We need a fixed tube that leads cables up through the middle of a robot's swivel and keeps the gear grease away from them. Take the underside of the base's deck as zero, up positive.

The tube enters from below into a 72 mm bore in the deck, where the joint must hold grease. Four M4 threads lie on an 86 mm circle round it. An oil seal of 70 mm bore sits in the turret at 123 to 131 and turns round the tube at up to 260°/s. Between deck and seal, a gear with a 72 mm bore spins round it at 1,400 rpm. The top must stand clear of the turret's deck, which is at 134.

Inside pass two cable bundles, 18 and 20 mm thick, and a bar of 25 × 12. A plastic bell mouth snaps into each end; its barbs stand 0.3 mm proud, 8.4 to 8.8 mm in from the tube's end. Quantity: 3,000 a year.

Seal and gear fix the outside at 70 mm, which leaves 1 mm all round inside the spinning gear. A 65 mm bore gives the cables the most room and still leaves a 2.5 mm wall.

The tube is turned from hollow C45 bar, so that pilot, seal track and bore are true to each other. The lip runs at only 4.5 rad/s × 35 mm = 0.16 m/s, but even a slow seal wants a track of about 45 HRC, and plain C45 bar has only some 200 HB. So the track must be induction hardened where the lip runs, and then plunge ground to Ra 0.2 to 0.8, as the spiral left by turning would carry grease past the lip.

At the foot a flange of 98 × 4 mm takes the four screws. Above it a pilot 14 mm high carries an O-ring in a groove 1.5 deep, which keeps grease from creeping down. A short taper leads from the pilot to the seal track. The top ends at 140, 6 mm above the turret's deck.

A groove 0.5 deep and 2.5 wide near each end of the bore takes the bell mouths' barbs.

CAD program (build123d, mm):

```python
"""S cable tube."""

import math
from typing import NamedTuple
from build123d import *

FLOOR = Location()
FORE, AFT, LEFT, RIGHT, UP, DOWN = (Vector(v) for v in ((1, 0, 0), (-1, 0, 0), (0, 1, 0), (0, -1, 0), (0, 0, 1), (0, 0, -1)))
LEAD = 0.5  # lead-in chamfer
SLIP = 0.04  # play of a pilot, off the shaft
PITCH = {3: 0.5, 4: 0.7, 5: 0.8, 6: 1.0, 8: 1.25, 10: 1.5, 12: 1.0, 16: 2.0, 20: 1.5}  # M12 and M20 are fine threads
CLEARANCE = {3: 3.4, 4: 4.5, 5: 5.5, 6: 6.6, 8: 9, 10: 11, 16: 18}
COUNTERBORE = {3: 6.5, 4: 8, 5: 10, 6: 11, 8: 15, 10: 18, 16: 33}


class Screws(NamedTuple):
    """A set of like screws. spots: under their heads; out: the way they come out; grip: what they clamp;
    sink: height of the counterbore; through: length of a thread that is tapped right through; washer: its share of the grip."""
    name: str
    spots: list
    out: Vector
    size: int
    length: float
    grip: float
    sink: float = 0
    through: float = 0
    washer: float = 0

    def moved(self, place):
        return self._replace(spots=[point(place, p) for p in self.spots], out=way(place, self.out))

    def seen_from(self, place):
        return self.moved(place.inverse())

    def holes(self, spot_face=0):
        seats = [Vector(p) - self.out * self.washer for p in self.spots]
        return Holes(self.name, seats, self.out, CLEARANCE[self.size], self.grip - self.washer + 0.5, sink=self.sink, sink_d=spot_face or COUNTERBORE[self.size])

    def holes_from_behind(self):
        return Holes(self.name, [Vector(p) - self.out * self.grip for p in self.spots], -self.out, CLEARANCE[self.size], self.grip - self.washer + self.sink + 0.5)

    def threads_from_behind(self):
        return self._replace(spots=[Vector(p) - self.out * (2 * self.grip + self.through) for p in self.spots], out=-self.out).threads()

    def counterbores(self):
        return self.holes()._replace(depth=0)

    def threads(self, spot_face=0, sink=0):
        pitch = PITCH[self.size]
        thread = self.through + 2 * pitch if self.through else self.length - self.grip + 2 * pitch
        mouths = [Vector(p) - self.out * self.grip for p in self.spots]
        return Holes(self.name, mouths, self.out, self.size - pitch, thread + 2 * pitch, self.size, thread, sink, spot_face)


class Holes(NamedTuple):
    """Drilled holes from spots inward, tapped or reamed, under a counterbore."""
    name: str
    spots: list
    out: Vector
    d: float
    depth: float
    tap: int = 0
    thread: float = 0
    sink: float = 0
    sink_d: float = 0
    reamed: bool = False

    def seen_from(self, place):
        return self._replace(spots=[point(place.inverse(), p) for p in self.spots], out=way(place.inverse(), self.out))

    def facing(self, play):
        return self._replace(out=-self.out, d=self.d + play)


class Bore(NamedTuple):
    """A round seat that rises from the middle of its floor. mouth: height of its lead-in, on seats that fit; cored: the hole that is there before."""
    name: str
    floor: tuple
    out: Vector
    d: float
    height: float
    mouth: float = 0
    cored: float = 0


class Flat(NamedTuple):
    """A milled face at a level: all that stands on it within the corners is cut away."""
    name: str
    level: float
    out: Vector
    corners: list
    height: float


def point(place, p):
    return (place * Pos(Vector(p))).position


def way(place, v):
    return point(place, v) - place.position


def at(origin, out, x=None):
    """The place of a piece whose z points along out."""
    return Location(Plane(Vector(origin), x_dir=x or (LEFT if abs(out.X) > 0.9 else FORE - out * out.X), z_dir=out))


def on(out, level, u, v):
    """A point on a face square to an axis; u and v are the two other coordinates, in the order x, y, z."""
    return Vector(level, u, v) if abs(out.X) > 0.9 else Vector(u, level, v) if abs(out.Y) > 0.9 else Vector(u, v, level)


def polar(radius, degrees, centre=(0, 0)):
    return centre[0] + radius * math.cos(math.radians(degrees)), centre[1] + radius * math.sin(math.radians(degrees))


def bolt_circle(out, level, d, count, first=0, centre=(0, 0)):
    return [on(out, level, *polar(d / 2, first + 360 * k / count, centre)) for k in range(count)]


def rounded_corners(corners):
    """For each corner (u, v, radius): the point itself, or start, middle and end of its arc."""
    result = []
    for before, here, after in zip(corners[-1:] + corners[:-1], corners, corners[1:] + corners[:1]):
        p, radius = Vector(here[:2]), here[2] if len(here) > 2 else 0
        a, b = (Vector(before[:2]) - p).normalized(), (Vector(after[:2]) - p).normalized()
        half = math.radians(a.get_angle(b)) / 2
        result.append([p + a * (radius / math.tan(half)), p + (a + b).normalized() * (radius / math.sin(half) - radius), p + b * (radius / math.tan(half))] if radius else [p])
    return result


def outline(corners):
    """A face within corners (u, v) or (u, v, radius)."""
    stations, edges = rounded_corners(corners), []
    for here, after in zip(stations, stations[1:] + stations[:1]):
        if len(here) == 3:
            edges.append(Edge.make_three_point_arc(*here))
        if (after[0] - here[-1]).length > 1e-6:
            edges.append(Edge.make_line(here[-1], after[0]))
    face = Face(Wire(edges))
    return face if face.normal_at().Z > 0 else outline(corners[::-1])


def prism(corners, axis, start, end, draft=0, edge=0):
    """An outline drawn at start and extruded along an axis to end, narrowing by draft, with its far edge rounded."""
    out = Vector([abs(c) for c in axis]) * math.copysign(1, end - start)
    plane = Plane(at(on(axis, start, 0, 0), out))
    with BuildPart() as part:
        sketch = outline([(*tuple(plane.to_local_coords(on(axis, start, *c[:2])))[:2], *c[2:]) for c in corners])
        extrude(sketch, abs(end - start), taper=draft)
        if edge:
            fillet(part.faces().sort_by(Axis.Z)[-1].edges(), edge)
    return plane.location * part.solid()


def turned(profile, place=FLOOR):
    """A profile (diameter, z) or (diameter, z, radius), revolved about z."""
    with BuildPart() as part:
        revolve(Plane.XZ * outline([(c[0] / 2, *c[1:]) for c in profile]), Axis.Z)
    return place * part.solid()


def chamfered(profile, size=LEAD):
    """An anticlockwise profile (diameter, z) with its square outer corners broken."""
    result = []
    for before, here, after in zip(profile[-1:] + profile[:-1], profile, profile[1:] + profile[:1]):
        a, b = Vector((here[0] - before[0]) / 2, here[1] - before[1]), Vector((after[0] - here[0]) / 2, after[1] - here[1])
        if here[0] and a.cross(b).Z > 0 and abs(a.dot(b)) < 1e-6 and min(a.length, b.length) > 2.5 * size:
            a, b = a.normalized() * size, b.normalized() * size
            result += [(here[0] - 2 * a.X, here[1] - a.Y), (here[0] + 2 * b.X, here[1] + b.Y)]
        else:
            result.append(here)
    return result


def ring(bore, d, start, end):
    return [(bore, start), (d, start), (d, end), (bore, end)]


def cutters(feature):
    """The room that a machined feature leaves."""
    if isinstance(feature, Flat):
        return [prism(feature.corners, feature.out, feature.level, feature.level + feature.height * sum(feature.out))]
    if isinstance(feature, Bore):
        d, mouth = feature.d, feature.mouth
        wall = [(d, mouth - LEAD), (d + 2 * LEAD, mouth), (d + 2 * LEAD, feature.height)] if mouth else [(d, feature.height)]
        return [turned([(0, 0), (d, 0), *wall, (0, feature.height)], at(feature.floor, feature.out))]
    wall = [(feature.d, -feature.thread), (feature.tap, -feature.thread), (feature.tap, 0)] if feature.tap else [(feature.d, 0)]
    top = [(feature.sink_d, 0), (feature.sink_d, feature.sink), (0, feature.sink)] if feature.sink else [(0, 0)]
    hole = turned([(0, -feature.depth), *([(feature.d, -feature.depth), *wall] if feature.depth else []), *top])
    return [at(p, feature.out) * hole for p in feature.spots]


def machine(*features):
    """Cuts the features into the part that is being built."""
    for feature in features:
        add(cutters(feature), mode=Mode.SUBTRACT, clean=False)


S_SEAL = (70, 85, 8)
S_PASSAGE, S_HOLLOW = S_SEAL[0] + 2, S_SEAL[0] - 5  # round the cable tube, and in it
O_RING_GROOVE = (1.5, 2.8)


def o_ring_groove(d, z):
    """The profile of the groove in a pilot of diameter d."""
    return ring(d - 2 * O_RING_GROOVE[0], d, z - O_RING_GROOVE[1] / 2, z + O_RING_GROOVE[1] / 2)


DECK_UNDER = 84
S_TUBE_SCREWS = Screws("S tube screw", bolt_circle(UP, DECK_UNDER - 4, 86, 4, 45), DOWN, 4, 12, 4)
TURRET_TOP = 218
S_TUBE_AT = Pos(0, 0, DECK_UNDER)
S_TUBE_RING, S_TUBE_TOP = 7, TURRET_TOP + 6 - DECK_UNDER  # where its O-ring lies, and its end
S_FINGER = 10


def barb_groove(d, tips, inward, side):
    """The groove for the barbs of fingers that end at z = tips; inward: the way along z from the tube's end."""
    near = tips - inward * 2.1
    return [(d + side * 2 * depth, near + inward * z) for depth, z in ((0, 0), (0.5, 0.5), (0.5, 2), (0, 2.5))]


S_TUBE = chamfered([(S_HOLLOW, -4), (98, -4), (98, 0), (S_PASSAGE - SLIP, 0), (S_PASSAGE - SLIP, 14), (S_SEAL[0], 16), (S_SEAL[0], S_TUBE_TOP), (S_HOLLOW, S_TUBE_TOP)], 0.8)
S_TUBE_GROOVES = [barb_groove(S_HOLLOW, S_TUBE_TOP - S_FINGER, -1, 1), barb_groove(S_HOLLOW, S_FINGER - S_TUBE_SCREWS.grip, 1, 1)]

with BuildPart() as tube:
    add(turned(S_TUBE))
    add([turned(groove) for groove in (o_ring_groove(S_PASSAGE, S_TUBE_RING), *S_TUBE_GROOVES)], mode=Mode.SUBTRACT)
    machine(S_TUBE_SCREWS.seen_from(S_TUBE_AT).holes())

result = tube.part
```
